Two vacuum bars are to hang side by side from the round foot of a robot's stem, and one part must connect them. The foot, 100 mm in diameter and 10 mm thick, rests on top of it, centred, with four M6 screws, 16 mm long, on an 80 mm circle that come from above, the first at 45°. Four more screws, on a 50 mm circle at the same angles, hold the stem to the robot, and their driver has to pass from below. The bars are 125 mm wide and lie 72.5 mm to either side of the centre. Each has four M6 threads in its top, at ±60 mm lengthwise and ±53 mm from its own middle. An air elbow with an M6 stud, 7 mm long, stands at 62 mm back and 88 mm to the left. Each bar pulls with 140 N, and a swinging carton with 280 N sideways, 256 mm below the stem. 300 a year.

Everything here lies in one plane, so a flat plate will do: 6061-T6, laser-cut, then tapped. At 150 × 270 mm with 6 mm corners it ends flush with the bars' outer sides and leaves 15 mm beyond the screws lengthwise.

The threads set the thickness. The stem's screws and the air elbow have no room for nuts, because the bars lie directly below, so they screw into the plate itself. In 7.94 mm an M6 engages a full diameter and still ends above the bars. Bending asks for less: the swinging carton puts about 500 N on each bar, which is 22 N m at the stem's screws and 15 MPa.

Eight 6.6 mm holes take the bars' screws from above. The inner ones are 63 mm from the centre, so their heads clear the stem's foot. Four 11 mm holes on the 50 mm circle let the driver through to the robot's flange once the bars are off.

The model, in OpenSCAD:

```openscad
// Gripper plate.

$fn = 96;

ISO_SCREWS = [6, 16, 4, 50];  // thread, length, count, circle
STEM_SCREWS = [6, 16, 4, 80];
KEY_HOLE = 11;  // for the driver of the tool screws
GRIP_PLATE = [150, 270, 7.94];
GRIP_SCREW_X = 60;
BAR_Y = 72.5;
BAR_RIB = 53;
UNION_AT = [-62, 88];

corner_r = 6;
grip_hole_r = 3.3;
eps = 1;

// Threads are plain, at the major diameter.
module drill(d) {
    translate([0, 0, -GRIP_PLATE[2] - eps])
        cylinder(d = d, h = GRIP_PLATE[2] + 2 * eps);
}

// The first screw lies half a pitch from +x.
module bolt_ring(screws, d) {
    count = screws[2];
    circle_d = screws[3];
    for (k = [0 : count - 1])
        rotate([0, 0, (180 + 360 * k) / count])
            translate([circle_d / 2, 0, 0])
                drill(d);
}

module grip_screws() {
    for (side = [-1, 1], i = [-1, 1], j = [-1, 1])
        translate([i * GRIP_SCREW_X, j * BAR_RIB + side * BAR_Y, 0])
            drill(2 * grip_hole_r);
}

module gripper_plate_holes() {
    bolt_ring(STEM_SCREWS, STEM_SCREWS[0]);
    translate(UNION_AT) drill(6);
}

module key_holes() {
    bolt_ring(ISO_SCREWS, KEY_HOLE);
}

module plate() {
    difference() {
        translate([0, 0, -GRIP_PLATE[2]])
            linear_extrude(height = GRIP_PLATE[2])
                offset(r = corner_r)
                    square([GRIP_PLATE[0] - 2 * corner_r, GRIP_PLATE[1] - 2 * corner_r], center = true);
        grip_screws();
        gripper_plate_holes();
        key_holes();
    }
}

plate();
```
